A robot's waist turns on a hollow reducer filled with oil, and its cables rise through the middle. Design the tube that keeps oil and cables apart. It turns with the frame above, ±165° at up to 145°/s.

Heights are from the frame's top pad, positive upward:

- Frame: a 110 mm H7 bore, 35 mm deep from the pad, with four M6 threads on a 128 mm circle. This joint must hold oil; a 3 mm O-ring cord is in stock.
- Reducer: a 114 mm bore all the way down.
- Fixed base: a 110 × 130 × 12 shaft seal lies between −258 and −246 mm. The tube enters it from above, unseen.
- Inside: a plastic cable liner, 99 mm outside, drops in from the top. Its 144 mm flange shares the four screws.

Yearly need: 1,000.

Two places decide this tube: the O-ring joint at the top and the seal's track at the bottom. Both want 110 mm, and the reducer's bore leaves 2 mm all round.

I turn it from hollow C45 bar, which can be induction-hardened where the lip runs. Seat and track are ground to 109.97 mm. The bore is 100 mm, which passes the liner and leaves a 5 mm wall, or 2.6 mm under the O-ring groove. The groove is 4.2 mm wide and centred 15 mm below the pad, well inside the frame's bore.

The tube ends at −263 mm, 5 mm past the seal. Because nobody sees the lip during assembly, the nose starts at 104 mm and opens over a 20° cone 8.2 mm long. A square end would fold the lip.

A flange 144 mm across and 6 mm thick rests on the pad, with four 6.6 mm holes for the shared screws.

CAD program (build123d, mm):

```python
"""Centre tube."""

import math
from typing import NamedTuple
from build123d import *

FORE, AFT, LEFT, RIGHT, UP, DOWN = (Vector(v) for v in ((1, 0, 0), (-1, 0, 0), (0, 1, 0), (0, -1, 0), (0, 0, 1), (0, 0, -1)))
PITCH = {3: 0.5, 4: 0.7, 5: 0.8, 6: 1, 8: 1.25, 10: 1.5, 12: 1.75, 16: 2, 20: 2.5, 24: 3}
CLEARANCE = {3: 3.4, 4: 4.5, 5: 5.5, 6: 6.6, 8: 9, 10: 11, 12: 13.5, 16: 17.5, 24: 26}
LEAD_IN = 0.8
SLIP = 0.03  # off the shaft of a located fit


class Holes(NamedTuple):
    """Like holes: their mouths, the way out of the metal, diameter and depth."""
    at: list
    out: Vector
    d: float
    depth: float
    tapped: bool = False
    through: bool = False

    def below(self, d, depth, tapped=False, through=False):
        """The holes that go on from the floors of these."""
        return Holes([Vector(p) - self.out * self.depth for p in self.at], self.out, d, depth, tapped, through)

    def from_behind(self):
        """The same through holes, seen from their other mouths."""
        return self._replace(at=[Vector(p) - self.out * self.depth for p in self.at], out=-self.out)

    def places(self, lift=0):
        return [facing(Vector(p) + self.out * lift, self.out).location for p in self.at]


class Ring(NamedTuple):
    """A bearing, seal, nut or spacer."""
    bore: float
    d: float
    width: float


def facing(at, out):
    return Plane(at, x_dir=LEFT if abs(out.X) > 0.9 else FORE, z_dir=out)


def polar(r, angle):
    return r * math.cos(math.radians(angle)), r * math.sin(math.radians(angle))


def spaced(count, first=0):
    return [first + 360 * k / count for k in range(count)]


def round_z(d, angles, z, centre=(0, 0)):
    return [(centre[0] + u, centre[1] + v, z) for u, v in (polar(d / 2, a) for a in angles)]


SLEEVE_SEAL = Ring(110, 130, 12)
CORD = 3
DECK_Z = 200
FRAME_PAD_Z = 445
SLEEVE_TAPS = Holes(round_z(128, spaced(4), FRAME_PAD_Z), UP, 6, 12, True)
SLEEVE_RING_Z = -15
SLEEVE_FLANGE_D = 144
TUBE_FLANGE_T = 6
CENTRE_TUBE = (DECK_Z - FRAME_PAD_Z - 18, (SLEEVE_SEAL.bore - SLIP, SLEEVE_RING_Z - 0.7 * CORD), (SLEEVE_SEAL.bore - 1.6 * CORD, SLEEVE_RING_Z + 0.7 * CORD),
               (SLEEVE_SEAL.bore - SLIP, 0), (SLEEVE_FLANGE_D, TUBE_FLANGE_T))
SEAL_CONE = (104, 8.2)  # ISO 6194: the tube's nose and the length of its 20 degree cone, which opens the seal's lip
CENTRE_TUBE_BORE = (CENTRE_TUBE[0], (100, TUBE_FLANGE_T))
CENTRE_TUBE_HOLES = Holes([(x, y, TUBE_FLANGE_T) for x, y, _ in SLEEVE_TAPS.at], UP, CLEARANCE[6], TUBE_FLANGE_T, through=True)


def drill(*groups):
    """Plain and tapped holes; a blind thread's core hole runs three pitches on."""
    for holes in groups:
        with Locations(*holes.places()):
            Cylinder(holes.d / 2, holes.depth, align=(Align.CENTER, Align.CENTER, Align.MAX), mode=Mode.SUBTRACT)
            if holes.tapped and not holes.through:
                pitch = PITCH[holes.d]
                Cylinder(round(holes.d - pitch, 1) / 2, holes.depth + 3 * pitch, align=(Align.CENTER, Align.CENTER, Align.MAX), mode=Mode.SUBTRACT)


def section(points, plane=Plane.XZ):
    with BuildSketch(plane) as sketch:
        with BuildLine():
            Polyline(*points, close=True)
        make_face()
    return sketch.sketch.face()


def contour(steps, inside=False):
    """The (radius, z) points of a stepped shaft or bore, chamfered where a step stands free by enough."""
    way, z, points = -1 if inside else 1, steps[0], []
    radii = [None, *(d / 2 for d, _ in steps[1:]), None]
    for before, (d, end), after in zip(radii, steps[1:], radii[2:]):
        r = d / 2
        first, last = (other is None or way * (r - other) > LEAD_IN for other in (before, after))
        points += [(r - way * LEAD_IN, z), (r, z + LEAD_IN)] if first and not relieved(steps, z, inside) else [(r, z)]
        points += [(r, end - LEAD_IN), (r - way * LEAD_IN, end)] if last and not relieved(steps, end, inside) else [(r, end)]
        z = end
    return points


def coned(steps, cone):
    """A shaft's contour with a long cone in place of its first chamfer."""
    return [(cone[0] / 2, steps[0]), (steps[1][0] / 2, steps[0] + cone[1]), *contour(steps)[2:]]


def reliefs(steps):
    """A shaft's grooves, here the O-ring's, whose edges get no chamfer: diameter, from, to."""
    return [(b[0], a[1], b[1]) for a, b, c in zip(steps[1:], steps[2:], steps[3:]) if b[0] < min(a[0], c[0])]


def relieved(steps, z, inside):
    return steps[0] < z < steps[-1][1] if inside else any(z in ends for _, *ends in reliefs(steps))


with BuildPart() as piece:
    revolve(section(coned(CENTRE_TUBE, SEAL_CONE) + contour(CENTRE_TUBE_BORE, True)[::-1]), Axis.Z)
    drill(CENTRE_TUBE_HOLES)

result = piece.part
```
